Behind the window in each side cover of a stone-carving machine, a sheet forms the back of a sunken field and keeps splash out of the frame. From the lower middle of the 1,800 x 446 mm cover, M6 bolts pass at 35 mm up in the middle, and at 35 and 400 mm up at 855 mm to each side; at each of them a spacer of 14 mm diameter, ending 26.5 mm behind the cover's face, clamps the sheet against a leg whose face is at 28 mm. The cover's folded rims end 26 mm deep, its window reaches 832 mm to each side and down to 144 mm, and a ledge crosses 447 mm up. Two go into each of 60 machines a year.

The spacers and legs leave 1.5 mm, and the sheet only has to stop water and look flat, so it is 1.5 mm DC01, laser-cut and powder coated. No fold is needed, since the bolts hold it against the legs.

It measures 1,792 x 442 mm. That keeps it 4 mm inside the cover at both ends and at the bottom, so its edge does not show past the rims, while it reaches far beyond the window. At the top it runs level with the cover, 1 mm under the ledge.

Five holes of 6.6 mm pass the M6 bolts. The 14 mm spacers cover them, so the clamping force has a ring of steel to act on. The outer edge is broken by 0.3 mm on the frame's side, which the cover leaves bare to the hand.

The part in FreeCAD (millimetres):

```python
"""Side pane."""

import FreeCAD as App
import Part
from FreeCAD import Vector

CLEARANCE = {4: 4.5, 5: 5.5, 6: 6.6, 8: 9, 10: 11}
RIM_BREAK = 0.3  # on the cut edges that a hand meets
SHEET = 1.5
BODY_L = 1800
MID = BODY_L / 2
POST = 90
LEG_YS = (POST / 2, MID, BODY_L - POST / 2)
SIDE_BOLT_ZS = (135, 500)
PANEL_Z = 100
PANEL_H = 446
PANE_INSET = 4
BOSS_SPOTS = [(y - MID, SIDE_BOLT_ZS[0] - PANEL_Z) for y in LEG_YS] + [(y - MID, SIDE_BOLT_ZS[1] - PANEL_Z) for y in LEG_YS[::2]]

pane = Part.makeBox(
    BODY_L - 2 * PANE_INSET,
    PANEL_H - PANE_INSET,
    SHEET,
    Vector(PANE_INSET - MID, PANE_INSET, 0),
)
corners = [e for e in pane.Edges if abs(e.CenterOfMass.z - SHEET / 2) < 0.01]
pane = pane.makeFillet(2, corners)

rim = [e for e in pane.Edges if e.CenterOfMass.z > SHEET - 0.01]
pane = pane.makeChamfer(RIM_BREAK, rim)

holes = [Part.makeCylinder(CLEARANCE[6] / 2, SHEET + 2, Vector(x, y, -1)) for x, y in BOSS_SPOTS]
pane = pane.cut(holes)

result = pane
Part.show(result)
```
